This plate closes the front of a tank-climbing crawler and ties its two drive modules together. With x from the middle and z from the tank, it meets 10 mm upright plates at x ±315 and ±495 (M5 threads at z 85 to 385, 5 mm dowels at z 125 and 285), module floors at z 59, cross bars at x ±153 (M5 at z 181, an M16 bolt at z 162) and jack blocks at x ±455, z 81. The cover's top lies at z 230 out to x ±90, then climbs to 420 at x ±210. Rails under it have M5 threads at z 220.5 (x 0 and ±72) and z 410.5 (x ±222, ±355 and ±480). The plate also carries M12 x 1.5 breathers at x ±382, z 390, and on its inner face two cable clips, with M4 screws at x ±60, z 191. Below, a blasting head rises to z 125 within x ±200, and the opposite wall, of the same outline, must pass rods at x ±222 that reach z 169. A fall bends the plate out of its plane with 195 N m across the middle. Spray and grit; 40 a year.

The plate must join many parts in exact places and survive one bad bending case. I rout it from 10 mm 6061-T6 and anodise it.

The bridge over the head runs from z 130 to 230. At the screw hole in its middle 94.5 mm of height is left, so 195 N m on 94.5 x 10² / 6 = 1,575 mm³ gives 124 MPa, about half of yield. Arches up to z 178 clear the rods by 9 mm.

Where the load is low, four pockets 7 mm deep leave a 3 mm skin, with full thickness kept along the screw lines.

Eight tight dowel holes would fight each other. Only the lower one at each end is round, and it places the module. The upper one there is an upright slot, which squares the module whatever the dowels' exact distance. The inner four are level slots and set only height.

The model, in CadQuery:

```python
"""Front wall."""

from math import radians, tan
import cadquery as cq

SIDES = (-1, 1)  # left and right
PITCH = {3: 0.5, 4: 0.7, 5: 0.8, 6: 1, 8: 1.25, 10: 1.5, 12: 1.75, 16: 2, 20: 2.5}  # ISO 261 coarse
CLEARANCE = {3: 3.2, 4: 4.5, 5: 5.5, 6: 6.6, 8: 9, 10: 11, 16: 17.5}  # ISO 273 medium, but fine for M3
EDGE_BREAK = 0.3
PLATE = 10
BODY_X = 500
WING_X, WING_Z = 210, 420
VALLEY_X, VALLEY_Z, VALLEY_R = 90, 230, 20
SILL_Z = 54  # lower edge of the drive modules
ARCH_X, ARCH_Z, ARCH_R = (204, 304), 178, 12  # room for the skirt's rods
BRIDGE_X, BRIDGE_Z = 186, 130
END_X = BODY_X - PLATE / 2
INNER_X = 315
FLOOR_X = (INNER_X + END_X) / 2
FLOOR_Z = SILL_Z + PLATE / 2
POST_SCREW_Z, DOWEL_Z = (85, 165, 245, 325, 385), (125, 285)
FLOOR_SCREW_X = (-55, 0, 55)
DOWEL_D = 5
DOWEL_SLOT = (6.5, 5.1)
CROSS_X = 153
CROSS_SCREW_Z = 181
POCKET_DEPTH, POCKET_R, ARCH_POCKET = 7, 10, ((215, 300), (245, 392))  # in the walls' inner faces, as spans of x and z
FRONT_POCKETS = [((330, 480), (110, 375)), ARCH_POCKET]
COVER_T = 2
RIM_Z = WING_Z - COVER_T
RAIL_H = 15
WING_RAIL_SCREW_X = (222, 355, 480)
CENTRE_RAIL_SCREW_X = (-72, 0, 72)
WING_RAIL_Z, CENTRE_RAIL_Z = RIM_Z - RAIL_H / 2, VALLEY_Z - COVER_T - RAIL_H / 2
BREATHER_X, BREATHER_Z = 382, 390
BREATHER_D = 12
JACK_X = 455
JACK_Z = 81
JACK_SCREW_X = 19
CLAMP_Z = 162
CLAMP_D = 16
CLIP_X = 60
CLIP_Z = 203
CLIP_DROP = 12
CLIP_SCREW, CLIP_THREAD, CLIP_DEPTH = 4, 6.2, 7.6


def mirrored(points):
    return [(side * x, y) for side in SIDES for x, y in points]


WALL_SCREWS = mirrored([(x, z) for x in (INNER_X, END_X) for z in POST_SCREW_Z] + [(FLOOR_X + x, FLOOR_Z) for x in FLOOR_SCREW_X])
RAIL_SCREWS = mirrored([(x, WING_RAIL_Z) for x in WING_RAIL_SCREW_X]) + [(x, CENTRE_RAIL_Z) for x in CENTRE_RAIL_SCREW_X]
INNER_DOWELS = mirrored([(INNER_X, z) for z in DOWEL_Z])
PLACING_DOWELS, SQUARING_DOWELS = (mirrored([(END_X, z)]) for z in DOWEL_Z)
JACK_BLOCK_SCREWS = [(side * JACK_X + k * JACK_SCREW_X, JACK_Z) for side in SIDES for k in SIDES]

inner_face = cq.Workplane("XZ", origin=(0, -PLATE / 2, 0))
outer_face = cq.Workplane(cq.Plane(origin=(0, PLATE / 2, 0), xDir=(-1, 0, 0), normal=(0, 1, 0)))

# Outline
half = [(BRIDGE_X, BRIDGE_Z), (ARCH_X[0], ARCH_Z), (ARCH_X[1], ARCH_Z), (ARCH_X[1], SILL_Z), (BODY_X, SILL_Z), (BODY_X, WING_Z), (WING_X, WING_Z), (VALLEY_X, VALLEY_Z)]
plate = (
    cq.Workplane("XZ")
    .polyline(half + [(-x, z) for x, z in reversed(half)])
    .close()
    .extrude(PLATE / 2, both=True)
)
plate = plate.edges("|Y").filter(lambda e: BRIDGE_Z - 1 < e.Center().z < ARCH_Z + 1).fillet(ARCH_R)
plate = plate.edges("|Y").filter(lambda e: abs(e.Center().z - VALLEY_Z) < 1).fillet(VALLEY_R)

# Pockets
for x, z in FRONT_POCKETS:
    pockets = (
        cq.Workplane("XZ", origin=(0, -PLATE / 2, 0))
        .pushPoints(mirrored([(sum(x) / 2, sum(z) / 2)]))
        .rect(x[1] - x[0], z[1] - z[0])
        .extrude(-POCKET_DEPTH)
        .edges("|Y")
        .fillet(POCKET_R)
    )
    plate = plate.cut(pockets)

# Dowel slots
plate = plate.copyWorkplane(inner_face).pushPoints(INNER_DOWELS).slot2D(*DOWEL_SLOT).cutBlind(-PLATE)
plate = plate.copyWorkplane(inner_face).pushPoints(SQUARING_DOWELS).slot2D(*DOWEL_SLOT, angle=90).cutBlind(-PLATE)

# Through holes; threads are plain, at the major diameter
for points, diameter in (
    (WALL_SCREWS + RAIL_SCREWS, CLEARANCE[5]),
    (mirrored([(CROSS_X, CLAMP_Z)]), CLEARANCE[CLAMP_D]),
    (mirrored([(BREATHER_X, BREATHER_Z)]), BREATHER_D),
    (JACK_BLOCK_SCREWS, CLEARANCE[8]),
):
    plate = plate.copyWorkplane(inner_face).pushPoints(points).hole(diameter)

# Holes with a countersunk mouth in the outer face
plate = plate.copyWorkplane(outer_face).pushPoints(PLACING_DOWELS).cskHole(DOWEL_D, DOWEL_D + 2 * EDGE_BREAK, 90)
plate = (
    plate.copyWorkplane(outer_face)
    .pushPoints(mirrored([(CROSS_X, CROSS_SCREW_Z)]))
    .cskHole(CLEARANCE[5], round(2.24 * 5, 2), 90)  # ISO 10642 heads
)

# Blind threads for the clips, in the inner face
core_r = (CLIP_SCREW - PITCH[CLIP_SCREW]) / 2
for x, z in mirrored([(CLIP_X, CLIP_Z - CLIP_DROP)]):
    clip_hole = (
        cq.Workplane("XY", origin=(x, -PLATE / 2, z))
        .polyline([
            (0, 0),
            (CLIP_SCREW / 2, 0),
            (CLIP_SCREW / 2, CLIP_THREAD),
            (core_r, CLIP_THREAD),
            (core_r, CLIP_DEPTH),
            (0, CLIP_DEPTH + core_r / tan(radians(59))),
        ])
        .close()
        .revolve(360, (0, 0, 0), (0, 1, 0))
    )
    plate = plate.cut(clip_hole)

result = plate
```
